Between a robot torch's neck and its contact tip, one part must pass 350 A at 60% duty, the wire in its 4 mm liner, and about 20 l/min of shielding gas. From the neck's end face as datum, the neck is a 14 mm copper tube with an M10 × 1 thread 12 mm deep; a nozzle insulator screws on from the front by an M12 × 1 thread between 4 and 20 mm; a ceramic diffuser, 10.8 mm in bore, sits from 20 to 31 mm and opens into a ring gap from 22 mm on, where the gas must come out; and the tip's M6 shank, 7 mm long, seats at 38 mm. Spatter and heat from the arc are constant, and the part must unscrew with a spanner. 1,200 a year, spares apart.

Current, gas and wire share one bar of brass, so each section is a bargain between metal and holes. C360 turns and threads well and carries the current.

A 13.8 mm shoulder seats on the neck's end face, where the current comes in. The nose is 10.6 mm, so it passes through the insulator's M12 × 1 thread.

A 6 mm bore leaves 15.7 mm² for gas round the 4 mm liner. Four 2 mm holes, 12.6 mm² in all, let it out under the diffuser. They stand in two crossed rows, at 23.5 and 27 mm, so that no section loses more than two: 60 mm² less 9 leaves about 50 mm². The duty heats like 271 A, which makes 5.4 A/mm².

The M6 thread is 9 mm deep for a 7 mm shank. Spanner flats, 9 mm across, take up the last 7 mm, just clear of the diffuser. Flats are milled and gas holes drilled after turning.

The model, in OpenSCAD:

```openscad
// Tip holder.

$fn = 96;
eps = 0.01;

NECK = 14;
NECK_THREAD = 10;
HOLDER_THREAD = 12;
NOZZLE_SEAT = [4, 6, 20];
HOLDER_NOSE = 10.6;  // the nose passes the insulator's thread
HOLDER_LONG = 38;
HOLDER_FLATS = [9, 7];  // spanner size and length of its flats
HOLDER_BORE = 5;
NECK_LONG = 10;
EDGE = 0.3;  // chamfer on the outside corners
RELIEF = [1.6, 2];  // a thread's relief: so much under it, so wide
TIP_THREAD = 9;
GAS_BORE = [6, 38.5];  // room for the gas round the liner
GAS_ROWS = [23.5, 27];  // two holes in each, crossed, which leaves 50 mm2 for the current
GAS_HOLE = 2;

module turned() {
    neck = NECK_THREAD / 2;
    collar = NECK / 2 - 0.1;
    thread = HOLDER_THREAD / 2;
    nose = HOLDER_NOSE / 2;
    rotate_extrude()
        polygon([
            [0, -NECK_LONG],
            [neck - EDGE, -NECK_LONG],
            [neck, -NECK_LONG + EDGE],
            // thread relief
            [neck, -RELIEF[1]],
            [neck - RELIEF[0] / 2, -RELIEF[1]],
            [neck - RELIEF[0] / 2, 0],
            // collar
            [collar - EDGE, 0],
            [collar, EDGE],
            [collar, NOZZLE_SEAT[0] - EDGE],
            [collar - EDGE, NOZZLE_SEAT[0]],
            // thread relief
            [thread - RELIEF[0] / 2, NOZZLE_SEAT[0]],
            [thread - RELIEF[0] / 2, NOZZLE_SEAT[0] + RELIEF[1]],
            [thread, NOZZLE_SEAT[0] + RELIEF[1]],
            [thread, NOZZLE_SEAT[2] - EDGE],
            [thread - EDGE, NOZZLE_SEAT[2]],
            // nose
            [nose, NOZZLE_SEAT[2]],
            [nose, HOLDER_LONG - EDGE],
            [nose - EDGE, HOLDER_LONG],
            [0, HOLDER_LONG]
        ]);
}

module bores() {
    translate([0, 0, -NECK_LONG - eps])
        cylinder(d = HOLDER_BORE, h = NECK_LONG + HOLDER_LONG + 2 * eps);
    // M6 contact tip
    translate([0, 0, HOLDER_LONG - TIP_THREAD])
        cylinder(d = 6, h = TIP_THREAD + eps);
    translate([0, 0, -NECK_LONG - eps])
        cylinder(d = GAS_BORE[0], h = GAS_BORE[1] + eps);
}

module gas_holes() {
    for (k = [0, 1])
        translate([0, 0, GAS_ROWS[k]])
            rotate([0, 0, 90 * k])
                rotate([0, 90, 0])
                    cylinder(d = GAS_HOLE, h = HOLDER_NOSE + 4, center = true);
}

module flats() {
    for (way = [0, 1])
        mirror([way, 0, 0])
            translate([HOLDER_FLATS[0] / 2, -8, HOLDER_LONG - HOLDER_FLATS[1]])
                cube([8, 16, HOLDER_FLATS[1] + eps]);
}

difference() {
    turned();
    bores();
    gas_holes();
    flats();
}
```
